Design the body of a small ball screw actuator that pushes or pulls up to 2.7 kN at a joint of a wearable machine, where every gram swings with the leg. Depths run down the axis from the centre of the top eye. A cap closes the body at 34 mm, with a 34 mm spigot 2 mm long. At 114 the flange of a guide tube closes the other end, with a 22 mm spigot that reaches up to 112. Cap and flange are both 46 mm across, with four M3 screws on a 40 mm circle. Inside, a motor stator of 34 mm diameter, bonded in, lies from 54 to 96. Below it a pair of angular-contact bearings, 22 mm across, lies from 98 to 112; their outer rings must be clamped and take the thrust both ways. Four are needed yearly.

Stator and bearings must share one axis, so I turn and bore the body from 7075 bar, from both ends. It has a 34 mm bore for the stator and a 22 mm bore for the bearings, with a 2 mm web between them, open to 18 mm for the screw. When the actuator pushes, the bearings lean on that web: 2,700 / (π × 22 × 2) = 20 MPa in shear from the push alone. When it pulls, the tube's flange takes them.

The body ends at 113.7, 0.3 mm short of the flange's face. The four screws therefore squeeze the outer rings against the web before the faces could meet. Tightened to 1 N m, each pulls with about 1.7 kN. With the push, the web then bears up to 4 × 1.7 + 2.7 = 9.5 kN, or 69 MPa in shear; 7075-T6 yields at about 290.

M3 threads on a 40 mm circle need the full 46 mm outside, but only near the ends. I keep collars of about 10 mm there, for threads 7 mm deep, and turn the rest down to 38 mm. That leaves a 2 mm wall round the stator, which sees 12 MPa.

CAD program (build123d, mm):

```python
"""Actuator housing. Z runs up from the centre of the top eye, so the brief's depths are negative here."""

import math
from functools import cache
from build123d import *

PITCH = {2: 0.4, 3: 0.5, 4: 0.7, 5: 0.8, 6: 1.0, 8: 1.25, 15: 1.0, 18: 1.0}
LEAD_IN = 0.4
UP = (Align.CENTER, Align.CENTER, Align.MIN)


def polar(radius, angle, about=(0, 0)):
    return about[0] + radius * math.cos(math.radians(angle)), about[1] + radius * math.sin(math.radians(angle))


def circle_of(diameter, count, start=0):
    return [polar(diameter / 2, start + 360 * k / count) for k in range(count)]


def post(d, z0, z1, spots=((0, 0),), on=Plane.XY, mode=Mode.ADD):
    with Locations(*[Location(on) * Pos(x, y, min(z0, z1)) for x, y in spots]):
        Cylinder(d / 2, abs(z1 - z0), align=UP, mode=mode)


def bore(d, z0, z1, spots=((0, 0),), on=Plane.XY):
    post(d, z0, z1, spots, on, Mode.SUBTRACT)


def tapped(d, mouth, floor, spots=((0, 0),), on=Plane.XY):
    """A blind thread with its deeper core hole."""
    bore(d, mouth, floor, spots, on)
    bore(d - PITCH[d], floor, floor + math.copysign(2 * PITCH[d], floor - mouth), spots, on)


def corners(points):
    """Each corner (x, y, radius) of an outline as the start, middle and end of its round."""
    out = []
    for before, here, after in zip(points[-1:] + points[:-1], points, points[1:] + points[:1]):
        p, radius = Vector(*here[:2]), here[2] if len(here) > 2 else 0
        u, v = (Vector(*before[:2]) - p).normalized(), (Vector(*after[:2]) - p).normalized()
        half = math.radians(u.get_angle(v)) / 2
        reach = radius / math.tan(half) if radius else 0
        out.append((p + u * reach, p + (u + v).normalized() * (radius / math.sin(half) - radius), p + v * reach) if radius else (p, p, p))
    return out


def outline(*points):
    """A face of straight sides and round corners."""
    rounds, edges = corners(list(points)), []
    for (a, m, b), following in zip(rounds, rounds[1:] + rounds[:1]):
        if (a - b).length > 1e-6:
            edges.append(Edge.make_three_point_arc(a, m, b))
        if (b - following[0]).length > 1e-6:
            edges.append(Edge.make_line(b, following[0]))
    face = Face(Wire(edges))
    return face if face.normal_at().Z > 0 else -face


def turned(*profile, mode=Mode.ADD):
    """A solid of revolution from corners (diameter, z)."""
    revolve(Plane.XZ * outline(*[(d / 2, *rest) for d, *rest in profile]), Axis.Z, mode=mode)


CAN_TOP = -34
STATOR_FOOT = -96
THRUST_TOP = -98
CAN_FOOT = -114
CAN_D = 46
CAN_BORE = 34
CAN_HOLES = circle_of(40, 4, 45)
NIP = 0.3  # the tube's flange stands this far off the housing, so that its screws clamp the thrust bearings' outer rings
WAIST_D = 38
COLLAR_L = 10


@cache
def make_actuator_housing():
    foot = CAN_FOOT + NIP
    with BuildPart() as piece:
        turned((CAN_BORE + 2 * LEAD_IN, CAN_TOP), (CAN_D, CAN_TOP), (CAN_D, CAN_TOP - COLLAR_L), (WAIST_D, CAN_TOP - COLLAR_L), (WAIST_D, CAN_FOOT + COLLAR_L), (CAN_D, CAN_FOOT + COLLAR_L), (CAN_D, foot),
               (22 + 2 * LEAD_IN, foot), (22, foot + LEAD_IN), (22, THRUST_TOP), (18, THRUST_TOP), (18, STATOR_FOOT), (CAN_BORE, STATOR_FOOT), (CAN_BORE, CAN_TOP - LEAD_IN))
        tapped(3, CAN_TOP, CAN_TOP - 7, CAN_HOLES)
        tapped(3, foot, foot + 7, CAN_HOLES)
    return piece.part


result = make_actuator_housing()
```
